Design the sealing core of a rotatable CF40 vacuum flange. It stays on its tube while a separate bolt ring turns round it. Take the ring's front face as datum. The ring has a 48.35 mm counterbore with its mouth broken by 0.25 mm, a shoulder 7.7 mm deep and a 39.6 mm rear bore. The tube, 38.1 mm outside and 35 mm inside, ends 5.3 mm deep. A 2 mm copper gasket needs a sealing edge on 41.9 mm, 0.65 mm deep, with a 20° outer flank. When unbolted, the ring slides off backward, hangs 0.75 mm off centre on the tube, and must find its way back by hand. Bolted up, it presses with about 46 kN. The core sees ultra-high vacuum, where no trapped gap is allowed, and 450 °C bakes; 3,000 are needed a year.

A ring that turns and comes back by hand sets the outside. I make it 48.05 mm, so 0.3 mm of play remains for any ovality from welding. The back edge has a lead-in 0.7 mm high and 1.2 mm long. With the radial play and the ring's broken mouth it catches 0.7 + 0.15 + 0.25 = 1.1 mm, more than the 0.75 mm sag.

The back bears on the ring's shoulder from 39.6 to 46.65 mm, which is 478 mm². At 46 kN that is 96 MPa, below the 170 MPa yield of 304L at room temperature. At 450 °C the yield is only about 85 MPa. With stainless bolts, which expand like the flange, the load falls with the steel's stiffness, from 200 to about 168 GPa, which leaves 96 × 0.84 = 81 MPa: it holds, but narrowly.

The tube sits in a 38.35 mm socket, 2.4 mm deep, and is welded from the bore so that the socket's gap opens to the air. The part is turned from bar, back first. The seal is then cut in soft jaws and gauged from the back, because the 7.05 mm from back to tip sets the bite. With no recess wall in the way, the 20° flank runs right out to the rim.

CAD program (build123d, mm):

```python
"""Insert."""

from math import radians, tan
from build123d import *

RECESS_D = 48.35  # centres the copper gasket
KNIFE_D = 41.9
KNIFE_DEPTH = 0.65
OUTER_FLANK = 20  # degrees to the face
INNER_FLANK = 30  # degrees to the axis
FLOOR_DEPTH = 1.2
EDGE_BREAK = 0.25
TUBE_D = 38.1
BORE = 35  # cleans up in 40 x 3 stock, so the wall is 1.55 where inch tube has 1.65
SOCKET_D = TUBE_D + 0.25  # takes a tube that earlier welding has pulled slightly oval
TUBE_SEAT = 5.3  # front face to the tube's end, under the inside weld
INSERT_D = RECESS_D - 0.3  # the ring still turns if welding pulls the insert oval
INSERT_SEAT = 7.7  # front face to the ring's shoulder, to ISO 3669
LEAD_IN_RISE, LEAD_IN_LENGTH = 0.7, 1.2  # on the insert's back, picks up a ring that hangs on the tube


def knife_edge(outer_d):
    """(r, z) of the sealing face: floor, steep inner flank, tip, sloping outer flank."""
    tip = KNIFE_D / 2
    foot = tip - (FLOOR_DEPTH - KNIFE_DEPTH) * tan(radians(INNER_FLANK))
    fall = (outer_d / 2 - tip) * tan(radians(OUTER_FLANK))
    return [(BORE / 2, -FLOOR_DEPTH), (foot, -FLOOR_DEPTH), (tip, -KNIFE_DEPTH), (outer_d / 2, -KNIFE_DEPTH - fall)]


rim = INSERT_D / 2
with BuildPart() as insert:
    with BuildSketch(Plane.XZ) as section:
        Polygon(*knife_edge(INSERT_D), (rim, LEAD_IN_LENGTH - INSERT_SEAT), (rim - LEAD_IN_RISE, -INSERT_SEAT),
                (SOCKET_D / 2, -INSERT_SEAT), (SOCKET_D / 2, -TUBE_SEAT), (BORE / 2, -TUBE_SEAT), align=None)
        chamfer(section.vertices().group_by(Axis.Y)[0].sort_by(Axis.X)[0], EDGE_BREAK)
    revolve(axis=Axis.Z)

result = insert.part
```
